Above a microwave oven, one part must carry the magnetron (0.8 kg), its inverter (0.75 kg) and a 92 mm cooling fan, all fixed from above or outside with M4 screws; 200 a year, in warm air. Taking the magnetron's axis and the oven's flat roof as datum, a waveguide 88 mm wide supports the part at 44 mm height, from 180 mm in front of the axis to 20 mm behind it, and the magnetron's 30 mm antenna passes down into it, with screws at 114 x 35 mm. The inverter, 100 x 184 mm with screws at 80 x 170 mm, is centred 123 mm to the left, and the fan stands upright 95 mm to the right, its centre 102 mm above the roof and its screws 82.5 mm apart; a shroud is also held by two 4.2 mm tapping screws, 65 mm to the right and 61 mm to either side.

All three units stand side by side, so I put them on one folded sheet of 2 mm stainless steel, welded to waveguide and roof. The top is 275 x 190 mm, just larger than the inverter needs front to back.

The waveguide bears only the middle. A leg folded down along the rear edge, 46 mm high overall, stands on the roof and carries the left side. The inverter's 7.4 N acts 94 mm in front of that leg, which bends a strip as wide as the inverter to about 10 MPa.

A second wall folds up at the right for the fan, 104 mm wide, with an 86 mm opening. Nobody can hold a nut under the deck once it is welded, so the M4 threads are clinch nuts, pressed in beforehand. The antenna gets a 31 mm hole and the shroud two 3.2 mm pilots.

The model, in build123d:

```python
"""Oven deck.

x runs to the right, y backward and z up, from the left front corner of the whole machine at floor level.
The magnetron's axis stands at x = 1155, y = 735, and the top of the oven's roof lies at z = 1159.
"""

import math
from build123d import *

CUT = Mode.SUBTRACT
WAY = {"+x": (1, 0, 0), "-x": (-1, 0, 0), "+y": (0, 1, 0), "-y": (0, -1, 0), "+z": (0, 0, 1), "-z": (0, 0, -1)}


def about(middle, size):
    return (middle - size / 2, middle + size / 2)


def onward(start, size):
    return (min(start, start + size), max(start, start + size))


def middle(span):
    return (span[0] + span[1]) / 2


def length(span):
    return span[1] - span[0]


def grid(us, vs):
    return [(u, v) for u in us for v in vs]


def spot(way, x, y, z, along=None):
    """A place whose own z points the given way, and its own x along."""
    return Plane((x, y, z), x_dir=WAY[along or ("+y" if way[1] == "x" else "+x")], z_dir=WAY[way]).location


def spots(way, level, centres, along=None):
    """A pattern of places on one face; for screws, way points out of the work."""
    k = "xyz".index(way[1])
    return [spot(way, *c[:k], level, *c[k:], along) for c in centres]


def on(frames, places):
    return [frame * place for frame in frames for place in places]


def lifted(pattern, by):
    return on(pattern, [Pos(0, 0, by)])


PILOT = 3.2
CLINCH = {3: (4.2, 6.3, 1.5), 4: (5.4, 7.9, 2), 5: (6.4, 8.7, 2), 6: (8.7, 11, 4)}  # shank, body, height
DECK = 958  # the level on which the bowl travels
TRAVERSE = (220, 780)
SHIFT = 160
PUSH = 220
PICKUP_X = TRAVERSE[1] + SHIFT + PUSH - 5
CAVITY_Z = (DECK - 20, DECK + 200)
CAVITY_T = 1
CAVITY_TOP = CAVITY_Z[1] + CAVITY_T
WAVEGUIDE = (86, 43)
OVEN_DECK_X, OVEN_DECK_Y, OVEN_DECK_T = (975, 1250), (640, 830), 2
OVEN_DECK_Z = CAVITY_TOP + CAVITY_T + WAVEGUIDE[1]
MAGNETRON = Pos(PICKUP_X, 735, OVEN_DECK_Z + OVEN_DECK_T)
MAGNETRON_HOLES = grid(about(0, 114), about(0, 35))
ANTENNA_D = 30
INVERTER, INVERTER_HOLES = Pos(1032, 735, OVEN_DECK_Z + OVEN_DECK_T), grid(about(0, 80), about(0, 170))
FAN = spot("+x", OVEN_DECK_X[1], 735, OVEN_DECK_Z + 58)
FAN_HOLES = grid(about(0, 82.5), about(0, 82.5))
OVEN_DECK_HOLES = [hole for unit, drilled in ((MAGNETRON, MAGNETRON_HOLES), (INVERTER, INVERTER_HOLES), (FAN, FAN_HOLES)) for hole in on([unit], spots("+z", 0, drilled))]
SHROUD_W = 104
SHROUD_FOOT = 18
SHROUD_SCREWS = on([MAGNETRON], spots("+z", CAVITY_T, grid([65], about(0, SHROUD_W + SHROUD_FOOT))))


def holes(pattern, d, depth=12, above=0):
    """The holes under a pattern of screws."""
    with Locations(*lifted(pattern, above)):
        Cylinder(d / 2, depth + above, align=(Align.CENTER, Align.CENTER, Align.MAX), mode=CUT)


def folded(t, *walls, r=None):
    """Sheet of thickness t with square bends of inside radius r, or t if none is given.

    A wall is (x, y, z): two spans, and one number, where its thickness begins. Each wall is bent from the first
    earlier one whose edge it shares; where that one runs on past the bend, the corner gets its relief.
    A wall that shares no edge only widens one in its own plane.
    """
    outer = (r or t) + t
    thin = [next(k for k in range(3) if not isinstance(wall[k], tuple)) for wall in walls]
    slabs = [[onward(v, t) if k == n else v for k, v in enumerate(wall)] for wall, n in zip(walls, thin)]
    solid = lambda s: Solid.make_box(*map(length, s), Plane([v[0] for v in s]))
    flats, bends = [solid(s) for s in slabs], []
    for j in range(1, len(walls)):
        shared = lambda i: [(max(p[0], q[0]), min(p[1], q[1])) for p, q in zip(slabs[i], slabs[j])]
        i = next((i for i in range(j) if thin[i] != thin[j] and all(length(s) > t - 1e-6 for s in shared(i))), None)
        if i is None:
            continue
        corner, a, b = shared(i), thin[i], thin[j]
        c = 3 - a - b
        way = {a: math.copysign(1, middle(slabs[j][a]) - middle(corner[a])), b: math.copysign(1, middle(slabs[i][b]) - middle(corner[b]))}
        edge = {k: corner[k][way[k] < 0] for k in (a, b)}
        zone = lambda run, deep: solid([run if k == c else onward(edge[k], way[k] * deep) for k in range(3)])
        for n in (i, j):
            flats[n] = flats[n].cut(zone(corner[c], outer))
            for end, out in ((0, -1), (1, 1)):
                left = out * (slabs[n][c][end] - corner[c][end])
                if left > 1e-6:
                    wide, deep = (left, outer) if left < 2 * outer + 2 else (max(t, 1) + 0.5, outer + t / 2)
                    flats[n] = flats[n].cut(zone(onward(corner[c][end], out * wide), deep))
        axis = Plane([corner[c][0] if k == c else edge[k] + way[k] * outer for k in range(3)], z_dir=WAY["+" + "xyz"[c]])
        tube = Solid.make_cylinder(outer, length(corner[c]), axis).cut(Solid.make_cylinder(r or t, length(corner[c]), axis))
        bends += tube.intersect(zone(corner[c], outer)).solids()
    add([s for flat in flats for s in flat.solids()] + bends)


t, fan = OVEN_DECK_T, FAN.position
with BuildPart() as p:
    folded(t, (OVEN_DECK_X, OVEN_DECK_Y, OVEN_DECK_Z), (OVEN_DECK_X[1] - t, about(fan.Y, 104), (OVEN_DECK_Z, fan.Z + 50)),
           ((OVEN_DECK_X[0], 1230), OVEN_DECK_Y[1] - t, (CAVITY_TOP, OVEN_DECK_Z + t)))
    holes([MAGNETRON], ANTENNA_D + 1)
    holes(OVEN_DECK_HOLES, CLINCH[4][0], t)
    holes([FAN], 86, t)
    holes(SHROUD_SCREWS, PILOT)

result = p.part
```
